This member runs along the right side of a feeder trolley's base and joins two swivel castors to the frame above; taking the rear castor's pivot as datum, the front pivot is 635 mm ahead, and each castor has a 70 x 95 mm top plate with M8 holes 45 mm apart across and 75 mm along, and a wheel trailing 38 mm. On top lie a rail with M6 threads 55.5 mm outboard, at 65 mm behind and 135, 365 and 595 mm ahead, and two 40 mm square steel tubes at 560 and 635 mm ahead, ending 23 mm outboard. Half the loaded cart, 1,050 N, may act midway between the wheels, the brake pedals swing 26 mm below the castor plates' top faces, static drains through the castors, and 150 are needed a year.

The castors can trail away from each other, so the wheels may stand 635 + 2 x 38 = 711 mm apart. The bending moment is then 1,050 x 711 / 4 = 187 N m. A flat 5 mm strip, 155 mm wide, would see about 289 MPa, above the 235 MPa yield of S235. I fold both edges down to a 28 mm channel, which brings it to about 90 MPa. The flanges end 23 mm below the castor face, so the brake pedals pass 3 mm under them.

Laser cutting and bending need no tooling, and S235 welds readily to the square tubes. The 155 mm web holds the castor plate and the rail side by side, with all holes clear of the bends. Holes are 9 mm for M8 and 6.6 mm for M6. It is powder coated after welding, with bare pads under the castors so that static can drain. At the rear the web runs 20 mm past the flanges, with chamfered corners.

CAD program (build123d, mm):

```python
"""Right channel. The origin lies on the web's top face, 195 mm ahead of the rear castor's pivot and 12 mm outboard of it; x points outboard, y ahead, z up."""

from build123d import *

Z = Vector(0, 0, 1)
SIDES = (-1, 1)
UP = (Align.CENTER, Align.CENTER, Align.MIN)
CLEAR = {3: 3.4, 4: 4.5, 5: 5.5, 6: 6.6, 8: 9}
CASTOR_X, REAR_Y, FRONT_Y = 242, -195, 440
CASTOR_HOLES = [(a * 22.5, b * 37.5) for a in SIDES for b in SIDES]
CHANNEL_X, CHANNEL_W, CHANNEL_H, CHANNEL_T = 254, 155, 28, 5
CHANNEL_Y, TOE = (-272, 495), 20
BAY = 315  # from the trolley's centre line to the rail's outer face
RUNNER_W = 35
RUNNER_X = BAY - RUNNER_W / 2
BASE_SCREW_Y = (-260, -60, 170, 400)


def at(place, way=Z):
    """A place whose z axis points along way."""
    return Plane(place, z_dir=way).location


def drill(places, way, d, depth):
    with Locations(*[at(p, way) for p in places]):
        Cylinder(d / 2, depth, align=UP, mode=Mode.SUBTRACT)


def span(u, v, mode=Mode.ADD):
    """A rectangle between two pairs of limits."""
    with Locations((sum(u) / 2, sum(v) / 2)):
        Rectangle(abs(u[1] - u[0]), abs(v[1] - v[0]), mode=mode)


def about(width):
    return -width / 2, width / 2


def fold(plane, middle, t, limits):
    """Sheet along a middle line, bent at an inside radius of t, between limits on the plane's normal."""
    normals = [Z.cross(Vector(b) - Vector(a)).normalized() for a, b in zip(middle, middle[1:])]
    corners = list(zip(middle, normals[:1] + normals, normals + normals[-1:]))
    skins = [(Vector(p) + (a + b) * s * t / 2 / (1 + a.dot(b)), s * a.cross(b).Z) for s in SIDES for p, a, b in corners[::-s]]
    with BuildSketch(plane.offset(limits[0]), mode=Mode.PRIVATE) as section:
        Polygon(*[p for p, _ in skins], align=None)
        for p, inside in skins:
            if abs(inside) > 0.01:
                fillet(section.vertices().sort_by_distance(p)[0], t if inside > 0 else 2 * t)
    extrude(section.sketch, limits[1] - limits[0], dir=plane.z_dir)


def trough(limits, h, t):
    """The middle line of a U that stands on 0."""
    a, b = limits[0] + t / 2, limits[1] - t / 2
    return [(a, h), (a, t / 2), (b, t / 2), (b, h)]


side = 1

flat = CHANNEL_W - 4 * CHANNEL_T
with BuildPart() as p:
    fold(Plane.XZ, [(x, -z) for x, z in trough(about(CHANNEL_W), CHANNEL_H, CHANNEL_T)], CHANNEL_T, (-CHANNEL_Y[1], -CHANNEL_Y[0]))
    with BuildSketch() as toe:
        span(about(flat), (CHANNEL_Y[0] - TOE, CHANNEL_Y[0]))
        chamfer(toe.vertices().group_by(Axis.Y)[0], 10)
    extrude(amount=-CHANNEL_T)
    drill([(side * (CASTOR_X - CHANNEL_X) + a, y + b, 0) for y in (REAR_Y, FRONT_Y) for a, b in CASTOR_HOLES], -Z, CLEAR[8], CHANNEL_T)
    drill([(side * (RUNNER_X - CHANNEL_X), y, 0) for y in BASE_SCREW_Y], -Z, CLEAR[6], CHANNEL_T)

result = p.part
```
